Four of these sockets carry the three phases and neutral in a car charging connector, so 80,000 are needed a year.

- Datum: the step in the connector's nose that stops the contact; z forward along the pin.
- Pin: 6 mm across, from the front.
- Current: 32 A for hours, in air at up to 40 °C.
- Sliding force: at most 14 N, a seventh of the connector's 100 N.
- Order of contact: the mouth lies 4 mm behind that of the earth contact, which is at z = 28.
- Bore in front of the step: 8.9 mm across, narrowing to 8.4 mm at z = 28.
- Bore behind it: 10.3 mm, down to a retainer at z = -4.5 with a 6.5 mm hole for the rear of the contact.
- An O-ring, 8 mm inside with 1.5 mm cord, seals the 10.3 mm bore.
- Conductor: 6 mm² stranded copper, from behind.

A contact that carries 32 A has to press on its pin without making the plug hard to push. I turn it from phosphor bronze, which conducts and springs, then slit and silver it.

Two crossed slits, 0.6 mm wide and 17.5 mm long, leave four fingers. A band at their mouth is 5.8 mm across, so a 6 mm pin opens each finger by 0.1 mm. The force is 3 x 110,000 x 0.53 x 0.1 / 16³ = 4.3 N. With friction of 0.3 the contact slides at 4 x 4.3 x 0.3 = 5 N. A 15° lead-in guides the pin, and behind the band the bore widens to 6.2 mm to clear it.

The collar, 10 mm across and 4.5 mm long, fills the space between step and retainer. Its groove is 1 mm deep, and the bore squeezes the O-ring's cord to about 1.2 mm.

The crimp barrel, 6 mm outside and 3.8 mm inside, is the narrowest section: 17 mm², or 1.9 A/mm².

The model, in FreeCAD:

```python
"""Power contact."""

import FreeCAD as App
import Part
from FreeCAD import Vector

POWER = dict(pin=6, sleeve=8, collar=10, barrel=6, wire=3.8, front=24)
COLLAR_L, BARREL_END, CRIMP_L, SLIT, BORE_END, GRIP_FIT, BAND, LEAD_IN, LEAD_L = 4.5, -14, 8, 0.6, 5.5, 0.2, 2.2, 0.3, 1.1
LAND = 1.5
CHANNEL_L = 2
CHANNEL_DEEP = 1


def turned(*points):
    outline = [Vector(r, 0, z) for r, z in points]
    face = Part.Face(Part.makePolygon(outline + outline[:1]))
    return face.revolve(Vector(0, 0, 0), Vector(0, 0, 1), 360)


def contact(pin, sleeve, collar, barrel, wire, front):
    """Four fingers that spring on the pin with a band at their mouth, a grooved collar and a crimp barrel"""
    band, bore = (pin - GRIP_FIT) / 2, (pin + GRIP_FIT) / 2
    channel = collar / 2 - CHANNEL_DEEP
    body = turned((0, BORE_END), (band, BORE_END), (band, BORE_END + 0.5), (bore, BORE_END + 0.5), (bore, front - BAND - 1), (band, front - BAND),
                  (band, front - LEAD_L), (band + LEAD_IN, front), (sleeve / 2, front), (sleeve / 2, 0), (collar / 2, 0),
                  (collar / 2, -LAND), (channel, -LAND), (channel, -LAND - CHANNEL_L), (collar / 2, -LAND - CHANNEL_L), (collar / 2, -COLLAR_L),
                  (barrel / 2, -COLLAR_L), (barrel / 2, BARREL_END), (wire / 2, BARREL_END), (wire / 2, BARREL_END + CRIMP_L), (0, BARREL_END + CRIMP_L))
    slit = Part.makeBox(collar, SLIT, front, Vector(-collar / 2, -SLIT / 2, BORE_END + 1))
    cross = slit.rotated(Vector(0, 0, 0), Vector(0, 0, 1), 90)
    return body.cut(slit).cut(cross)


result = contact(**POWER)
Part.show(result)
```
